Joins a soft rubber hand to a toy robot's forearm, and lets a child turn the hand ±90°. The hand must not pull off easily.

Datum: the wrist plane on the forearm's axis, hand below.
- Hand: a socket 3.6 × 10.2 mm and 16.8 mm deep, its long side across the palm.
- Forearm: two halves that close round the pin. They form a 7.2 mm bore from the datum to 2.1 mm up; above that a radius of 6.4 mm is free. In the half toward the body, stop faces lie 1.8 mm from the axis, starting 4.9 mm out to either side.
- The turn needs some friction, so that a pose stays: an O-ring of 5.5 mm bore and 1 mm cord is available.

The worst load is a sideways push of 10 N at the fingertips, 38 mm below the datum.

One end must grip rubber and the other must turn in plastic. Acetal does both: it is stiff and springy, and it slides well in the forearm's bore.

The blade is 3.8 × 10.4 mm, 0.2 mm larger than the socket, and 15 mm long. Two barbs on each broad face rise toward the wrist, the upper by 0.40 mm and the lower, where the blade has tapered more, by 0.45 mm, so it goes in easily and bites when the hand is pulled.

Above it a 7 mm peg turns in the bore. A 9.2 mm flange, 3 mm thick, sits on the ledge and is trapped when the forearm closes. A 3.6 mm tab on the flange points away from the body and meets the stop faces at ±90°.

The O-ring's groove has to lie in the short bore, and there the peg is only 5.5 mm thick. 10 N × 39 mm on that section gives 24 MPa, which acetal takes. A small pocket in the flange's side takes material out of the thickest place.

The part in CadQuery (millimetres):

```python
"""Wrist pin."""

import math
import cadquery as cq

DRAFT = 1.2
GROOVE_W = 1.3
GROOVE_DEEP = 0.75
WRIST_D = 7
PEG_SEAT = 2.2
PEG_RING = 1.1
PEG_FLANGE_T = 3
TAB_W = 3.6
BLADE, BARB, BARB_Z = (3.8, 10.4, 15), (0.35, 7.2, 2), (-5, -10)  # the wrist pin's blade, and the barbs on its faces


def turned(profile):
    """A profile of (radius, level) revolved about the z axis."""
    return cq.Workplane("YZ").polyline(profile).close().revolve(360, (0, 0), (0, 1))


def tan(degrees):
    return math.tan(math.radians(degrees))


def ring_groove(d, z):
    """The room of an O-ring in a journal of diameter d on the z axis."""
    floor, half = d / 2 - GROOVE_DEEP, GROOVE_W / 2
    return turned([(floor, z - half), (d / 2 + 0.5, z - half - 0.06), (d / 2 + 0.5, z + half + 0.06), (floor, z + half)])


def peg_bearing(floor):
    """The levels between which a peg's flange turns, above the limb's end at floor."""
    return floor + PEG_SEAT, floor + PEG_SEAT + PEG_FLANGE_T + 0.4


def flanged_peg(d, foot, floor, flange_r, top, ring):
    """A peg from foot to top, with a flange that lies on the bearing above floor and an O-ring's groove at the level ring."""
    seat = peg_bearing(floor)[0] + 0.1
    rise = [(d / 2, seat), (flange_r, seat + 0.05), (flange_r, seat + PEG_FLANGE_T - 0.05), (d / 2, seat + PEG_FLANGE_T)]
    peg = turned([(0, foot), (d / 2, foot), *rise, (d / 2, top - 0.3), (d / 2 - 0.3, top), (0, top + 0.1)])
    return peg.cut(ring_groove(d, ring))


def blade():
    thick, wide, long = BLADE
    less = long * tan(0.6)
    root = cq.Sketch().rect(thick, wide).vertices().fillet(1.4)
    tip = cq.Sketch().rect(thick - 2 * less, wide - 2 * less).vertices().fillet(1.4 - less)
    return cq.Workplane("XY").placeSketch(tip.moved(cq.Location(cq.Vector(0, 0, -long))), root).loft(ruled=True)


def make_wrist_pin():
    """Its barbed blade is pressed into the hand. Its origin is the datum; z points up the forearm and x away from the body."""
    (seat, roof), (rise, wide, long), face = peg_bearing(0), BARB, BLADE[0] / 2
    pin = blade()
    for z in BARB_Z:
        barb = (
            cq.Workplane("XZ")
            .polyline([(0.2 - face, z - long), (face - 0.2, z - long), (face + rise, z), (-face - rise, z)])
            .close()
            .extrude(wide / 2, both=True)
        )
        pin = pin.union(barb)
    pin = pin.union(flanged_peg(WRIST_D, 0, 0, 4.6, roof + 0.2, PEG_RING))

    tab = cq.Workplane("XY", origin=(3.8, 0, seat + 0.2)).box(
        5.9 - 3.8, TAB_W, PEG_FLANGE_T - 0.2, centered=(False, True, False)
    )
    more = 2 * 8 * tan(DRAFT)
    recess = (
        cq.Workplane("YZ", origin=(-8, 0, seat + PEG_FLANGE_T / 2))
        .slot2D(2.6 + more, 1.8 + more)
        .workplane(offset=8)
        .slot2D(2.6, 1.8)
        .loft(ruled=True)
    )
    return pin.union(tab).cut(recess)


result = make_wrist_pin()
```
